A motor buried in a robot's forearm gets its power and its feedback through two panel sockets, and this plate holds them over an opening in the casting. The opening is 52 mm wide in a round boss of 76 mm, with four M4 threads on a 64 mm circle at 45° to the line of the sockets; each socket has a 16 mm thread and a body and nut 19 mm across flats, and the nuts must lie inside the opening. Loads are only those of plugging in by hand, in dust, for 200 robots a year.

Two nuts of 19 mm across flats, 22 over the corners, have to share a 52 mm hole. I set the sockets 13 mm to each side of the centre. The nuts' corners then reach 24 mm out, 2 inside the opening's edge, and 4 mm stay free between them.

The plate is a 74 mm disc, 1 mm inside the boss all round, so no edge stands over. It is cut by laser from 2 mm S235 and painted. That is stiff enough for a hand's push over so small a span.

The socket holes are 16.4 mm, with 9.6 mm of steel between them. Four 4.5 mm holes take the M4 screws, at 45° to the sockets, where a key reaches the heads past the plugs. There is nothing to bend or tap.

CAD program (CadQuery, mm):

```python
"""Socket plate."""

import cadquery as cq

CLEAR = {3: 3.4, 4: 4.5, 5: 5.5, 6: 6.6, 8: 9, 10: 11, 12: 13.5, 16: 17.5, 20: 22, 24: 26}

PORT_D = 76  # for the sockets of the A6 motor
PORT_T, PORT_SOCKETS = 2, [(0, -13), (0, 13)]  # power and resolver

plate = (
    cq.Workplane("XY")
    .circle(PORT_D / 2 - 1)
    .pushPoints(PORT_SOCKETS)
    .circle(8.2)
    .extrude(PORT_T)
    .faces(">Z")
    .workplane(origin=(0, 0, PORT_T))
    .polarArray(64 / 2, 45, 360, 4)
    .hole(CLEAR[4])
)

result = plate
```
